Please design the lamp pin that extends the adjusting screw of a pipe clamp. It is also what the user grips to turn that screw.

Datum: the outer face of the screw's head, with the pin pointing away from it. The head is 19 mm across, of boron steel, and has a central recess 8.1 mm across and 3.3 mm deep. The joint is permanent and must run true. The joined pair is then quenched and zinc plated together.

Lamp sockets for 5/8 inch pins need 15.7 to 15.9 mm across. They are open-ended and up to 75 mm long, with a thumb screw that lands 15 to 26 mm below the tip and a 2.5 mm safety clip above the socket. Loads are 120 N across the pin, 64 mm from the datum, or 450 N straight along it. Outdoor use; 10,000 pieces a year.

The joint to the screw's head decides the foot. A spigot 8 mm across and 3 mm long drops into the recess and centres the pin before any heat is applied. Round it a flat land 13.6 mm across seats on the head, and a 2 mm bevel at 45° takes the weld out to 17.6 mm. That ring carries 120 N × 64 mm = 7.7 N m at about 22 MPa. 

The material is S355, turned: it welds to the boron steel and does not turn brittle in the shared quench.

Above the foot the pin is 15.8 mm across, and its tip stands 92 mm from the screw's head, so a 75 mm socket leaves the 3 mm clip hole near the tip free. The thumb screw bites on a knurled neck of 13.8 mm, with a relief at each end and a full-width head beyond it to stop the socket sliding off.

The part in OpenSCAD (millimetres):

```openscad
// Rear pin.

$fn = 96;

stud_d = 15.8;
stud_l = 92;
stud_head_l = 13;
stud_neck_d = 13.8;
stud_neck_l = 15;
stud_tip_r = 2;
relief_d = 12.6;
relief_w = 2;
safety_d = 3;
safety_at = 4.5;
neck_to = stud_l - stud_head_l;
neck_from = neck_to - stud_neck_l;
flare_d = 17.6;
flare_l = 7;
// the rear pin is centred in the screw's head, and its weld fills the bevel
spigot_d = 8;
spigot_l = 3;
weld_bevel = 2;
rear_base = [
    [stud_d / 2, flare_l, 6],
    [flare_d / 2, flare_l / 2, 6],
    [flare_d / 2, weld_bevel, 0],
    [flare_d / 2 - weld_bevel, 0, 0],
    [spigot_d / 2, 0, 0],
    [spigot_d / 2, -spigot_l, 0],
    [0, -spigot_l, 0]
];

eps = 0.01;

function xy(c) = [c[0], c[1]];
function unit(v) = v / norm(v);

// The points of an arc of radius r that rounds corner p, between its neighbours.
function arc(before, p, after, r) =
    let (
        a = unit(before - p),
        b = unit(after - p),
        half = acos(a * b) / 2,
        centre = p + unit(a + b) * r / sin(half),
        from = p + a * r / tan(half) - centre,
        start = atan2(from[1], from[0]),
        sweep = -sign(cross(a, b)) * (180 - 2 * half),
        steps = ceil($fn * abs(sweep) / 360)
    )
    [for (i = [0 : steps])
        let (t = start + sweep * i / steps)
        centre + r * [cos(t), sin(t)]];

// A face from corners [x, y, radius].
module rounded(corners) {
    n = len(corners);
    polygon([
        for (i = [0 : n - 1])
            let (c = corners[i])
            each c[2] > 0
                ? arc(xy(corners[(i + n - 1) % n]), xy(c), xy(corners[(i + 1) % n]), c[2])
                : [xy(c)]
    ]);
}

module stud_section(base) {
    rounded(concat([[0, stud_l, 0], [stud_d / 2, stud_l, stud_tip_r]], base));
}

// A ring that cuts the stud down to diameter d, from z upwards.
module groove(d, z, width) {
    translate([0, 0, z])
        difference() {
            cylinder(r = stud_d, h = width);
            translate([0, 0, -eps])
                cylinder(d = d, h = width + 2 * eps);
        }
}

module pin() {
    difference() {
        rotate_extrude()
            stud_section(rear_base);

        // the neck is knurled, between two reliefs
        groove(stud_neck_d, neck_from, stud_neck_l);
        groove(relief_d, neck_from, relief_w);
        groove(relief_d, neck_to - relief_w, relief_w);
    }
}

module safety_hole() {
    translate([0, 0, stud_l - safety_at])
        rotate([90, 0, 0])
            cylinder(d = safety_d, h = 2 * stud_d, center = true);
}

difference() {
    pin();
    safety_hole();
}
```
